- Closes a toy robot's boot from below and keeps its roller axles in. Datum: floor under the boot's middle; y back, z up.
- It fits inside the boot base: about 55 mm wide as far back as y = -3, then 37 mm wide. Both ends narrow: the toe from about y = -25 to 34 mm at y = -51, with a blunt end at y = -58; the heel from y = 37 to 26 mm at its end (y = 51).
- Rollers: 16 mm across and 15.7 wide, axles at z = 8, y = -47 and 36.5. Pawl axles at y = -36 and 47.5. All four are 2 mm steel in slots that open downward, 2.15 mm wide, in walls of the base from x = ±8.3 to ±10.1.
- Four 2.6 mm screws go up at (±16.6, -37) and (±14.3, 31), through the base's deck (underside z = 19).
- A battery door, 29.6 mm wide from y = -29.8 to 24.1, has a screw ear to x = 24.6 in front. Its hooks bear on the sole's upper face at z = 3.5.
- Stay 1 mm or more off the floor.
- Pull on the boot: 67 N.
- 120,000 a year.

One plate can shut the boot and trap four axles, so no clips are needed. It is an ABS moulding, 2 mm thick, from z = 1.5 to 3.5: the hooks get their face, and the floor is cleared by 1.5 mm.

Eight small fingers stand up beside the rollers and pawls to z = 6.7. They end 0.3 mm below the axles, so they keep them in their slots, and the roller axles do not rub on them while the toy stands.

The screws would have to be very long if their heads lay in the plate. So four hollow posts rise to the deck at z = 19, with the heads on 1.6 mm floors near the top; short screws do, and 67 N is 17 N for each.

Two windows of 16.4 x 14.4 mm let the rollers through. The door's opening has 0.15 mm of play. Little plate remains beside it: about 3.5 mm on each side in the heel, and some 2 mm beside the screw ear, which is the weakest place.

CAD program (FreeCAD, mm):

```python
"""Sole."""

import math

import FreeCAD as App
import Part
from FreeCAD import Vector

WALL = 2
DRAFT = 1  # degrees
PIN_DRAFT = 0.6  # on posts, ribs and bores
PLAY = 0.3  # between mouldings that move
LEFT, RIGHT = 1, -1
AXLE_D = 2
CLEAR_D = 2.9
WELL_D, WELL_POST_D, WELL_FLOOR = 5.5, 8.2, 1.6
SOLE_Z, SOLE_T, DECK_Z = 1.5, 2, 21
WELT_Y = 1  # where the toe part's outline is closed; welt() cuts it off further forward
WELT = [(SOLE_Z - 2, 29.8, 60, 14.5, 38.6), (8, 29.4, 59.3, 14.8, 38), (15, 29, 57.6, 15.2, 36.8), (21, 28.5, 54.8, 15.7, 35.3), (28, 27.8, 50, 16, 33)]
WELT_TOP = ((-52, 25.5), (-9, 22.4))
TOE_BOW, TOE_CORNER = 2.7, 5.5  # how far the toe's face bulges, and how far each of its corners is rounded off
HEEL = [(20.7, -16), (20.7, 37), (14.5, 53)]
BOOT_SCREWS = [(16.6, -37, 8), (14.3, 31, 10)]
BAY = (14.8, -31, 25.3)  # half width, front, back: two AA cells, IEC R6, 49.2 to 50.5 long
DOOR_SCREW = (20.4, -24.5)
ROLLER_YS = (-47, 36.5)
ROLLER_D = 16
ROLLER_W = 16
PAWL_OFFSET = 11


def eased(rows, count, trim):
    """Rows at even steps, on curves that pass through the given ones and never overshoot them. trim shortens the run at each end, or lengthens it."""
    steps = [math.hypot(b[0] - a[0], max(abs(v - u) for u, v in zip(a[1:4], b[1:4]))) for a, b in zip(rows, rows[1:])]
    rates = [[(v - u) / h for u, v in zip(a, b)] for a, b, h in zip(rows, rows[1:], steps)]
    slopes = [rates[0], *([2 * p * q / (p + q) if p * q > 0 else 0 for p, q in zip(a, b)] for a, b in zip(rates, rates[1:])), rates[-1]]
    out = []
    for i in range(count):
        s, k = trim[0] + i * (sum(steps) - sum(trim)) / (count - 1), 0
        while k < len(steps) - 1 and s > steps[k]:
            s, k = s - steps[k], k + 1
        t, h = s / steps[k], steps[k]
        out.append([(1 + 2 * t) * (1 - t) ** 2 * a + t * (1 - t) ** 2 * h * p + t * t * (3 - 2 * t) * b + t * t * (t - 1) * h * q for a, b, p, q in zip(rows[k], rows[k + 1], slopes[k], slopes[k + 1])])
    return out


def both(points):
    """A whole outline from its half beside the middle line."""
    return [*points, *[(-u, v) for u, v in points[::-1] if u]]


def pairs(points):
    """Each point and its mirror image."""
    return [(way * u, *rest) for u, *rest in points for way in (1, -1)]


def oblong(u0, u1, v0, v1):
    return [(u0, v0), (u1, v0), (u1, v1), (u0, v1)]


def outline(points, z, r=0, grow=0):
    """A flat wire through the points at height z, moved out by grow, its corners rounded by r."""
    if sum(a[0] * b[1] - a[1] * b[0] for a, b in zip(points, [*points[1:], points[0]])) < 0:
        points = points[::-1]
    points = [Vector(x, y, z) for x, y in points]
    corners = []
    for i, point in enumerate(points):
        u = (point - points[i - 1]).normalize()
        v = (points[(i + 1) % len(points)] - point).normalize()
        m, n = Vector(u.y, -u.x, 0), Vector(v.y, -v.x, 0)
        tip = point + (m + n) * (grow / (1 + m.dot(n)))
        half = u.getAngle(v) / 2
        reach = r * math.tan(half)
        middle = tip + (v - u).normalize() * (r / math.cos(half) - r)
        corners.append((tip - u * reach, middle, tip + v * reach))
    edges = []
    for i, corner in enumerate(corners):
        if r:
            edges.append(Part.Arc(*corner).toShape())
        edges.append(Part.LineSegment(corner[2], corners[(i + 1) % len(corners)][0]).toShape())
    return Part.Wire(edges)


def prism(points, start, end, r=0, grow=0):
    """An outline drawn up from height start to height end, narrowing by the draft."""
    inset = (end - start) * math.tan(math.radians(DRAFT))
    far_r = r - inset if r else 0
    return Part.makeLoft([outline(points, start, r, grow), outline(points, end, far_r, grow - inset)], True, True)


def peg(at, d, start, end, draft=PIN_DRAFT):
    """A round post or core pin, d across at height start. It narrows toward height end by the draft."""
    length = end - start
    foot = Vector(*at, start)
    if draft:
        return Part.makeCone(d / 2, d / 2 - length * math.tan(math.radians(draft)), length, foot)
    return Part.makeCylinder(d / 2, length, foot)


def toe_plan(z, half, toe, nose, turn, bow, corner):
    """The outline of a boot's front at one height: two sides that turn in, two round corners and a bulging face."""
    knee, side, crown = Vector(nose, bow - toe, z), Vector(half, -turn, z), Vector(0, -toe - bow, z)
    start, end = (knee + (p - knee).normalize() * corner for p in (side, crown))
    crown = Vector(0, -2 * toe - end.y, z)
    end = knee + (crown - knee).normalize() * corner
    left = [[Vector(half, WELT_Y, z), Vector(half, -0.7 * turn, z), side, start], [start, knee, end]]
    right = [[Vector(-p.x, p.y, z) for p in curve[::-1]] for curve in left[::-1]]
    edges = []
    for poles in [*left, [end, crown, right[0][0]], *right]:
        curve = Part.BezierCurve()
        curve.setPoles(poles)
        edges.append(curve.toShape())
    edges.append(Part.LineSegment(right[-1][-1], left[0][0]).toShape())
    return Part.Wire(edges)


def toe_part(rows, bow, corner, grow=0, count=9):
    """Lofted through the rows; grow moves its surface out, or in if negative."""
    rows, plans = eased(rows, count, (0, 0)), []
    for k, (z, half, toe, nose, turn) in enumerate(rows):
        below, above = rows[max(k - 1, 0)], rows[min(k + 1, count - 1)]
        wide, long = (grow * math.hypot(1, (above[i] - below[i]) / (above[0] - below[0])) for i in (1, 2))
        plans.append(toe_plan(z, half + wide, toe + long, nose + grow / 2, turn + grow / 2, bow, corner))
    return Part.makeLoft(plans, True, False, False, 8)


def welt(grow, top):
    """Toe part and heel of the black base, from the sole's underside up to height top."""
    # The toe part ends at a sloping plane
    back = WELT_Y - 1.2
    slope = (WELT_TOP[1][0] - 0.6 - back) / (DECK_Z - SOLE_Z)
    back += grow * math.hypot(1, slope)
    side = [(-80, SOLE_Z), (back, SOLE_Z), (back + slope * (top - SOLE_Z), top), (-80, top), (-80, SOLE_Z)]
    keep = Part.Face(Part.makePolygon([Vector(-40, y, z) for y, z in side])).extrude(Vector(80, 0, 0))
    toe = toe_part(WELT, TOE_BOW, TOE_CORNER, grow).common(keep)

    # The heel's draft starts 1 mm below the sole
    inset = math.tan(math.radians(DRAFT))
    heel = prism(both(HEEL), SOLE_Z, top, 3 + grow - inset, grow - inset)
    return toe.fuse(heel).removeSplitter()


def pin_ys():
    return [y + step for y in ROLLER_YS for step in (0, PAWL_OFFSET)]


def door_outline():
    half, front, back = BAY
    x, y = DOOR_SCREW
    return [(-half, front + 1.2), (x + 3.4, front + 1.2), (x + 4.2, y + 4), (half, y + 4), (half, back - 1.2), (-half, back - 1.2)]


def sole_screws():
    return [(x, y) for x, y, _ in pairs(BOOT_SCREWS)]


def make_sole():
    """Closes the base from below: its fingers keep the axles in their slots."""
    low = SOLE_Z + SOLE_T
    sole = welt(-WALL - 0.2, low)
    posts = [peg(at, WELL_POST_D - 0.1, low, DECK_Z - WALL) for at in sole_screws()]
    fingers = [prism(oblong(way * (ROLLER_W / 2 + 0.4), way * (ROLLER_W / 2 + 2), y - 0.9, y + 0.9), low, ROLLER_D / 2 - AXLE_D / 2 - PLAY) for y in pin_ys() for way in (LEFT, RIGHT)]
    sole = sole.multiFuse(posts + fingers).removeSplitter()
    for hole in sole_holes():
        sole = sole.cut(hole)
    return sole


def sole_holes():
    holes = [prism(oblong(-ROLLER_W / 2 - 0.2, ROLLER_W / 2 + 0.2, y - 7.2, y + 7.2), SOLE_Z, SOLE_Z + SOLE_T, 1) for y in ROLLER_YS]
    holes.append(Part.Face(outline(door_outline(), SOLE_Z, 0.5, 0.15)).extrude(Vector(0, 0, SOLE_T)))
    for at in sole_screws():
        holes += [peg(at, WELL_D + 0.2, SOLE_Z, DECK_Z - WALL - WELL_FLOOR), peg(at, CLEAR_D, DECK_Z - WALL - WELL_FLOOR, DECK_Z - WALL, 0)]
    return holes


result = make_sole()
Part.show(result)
```
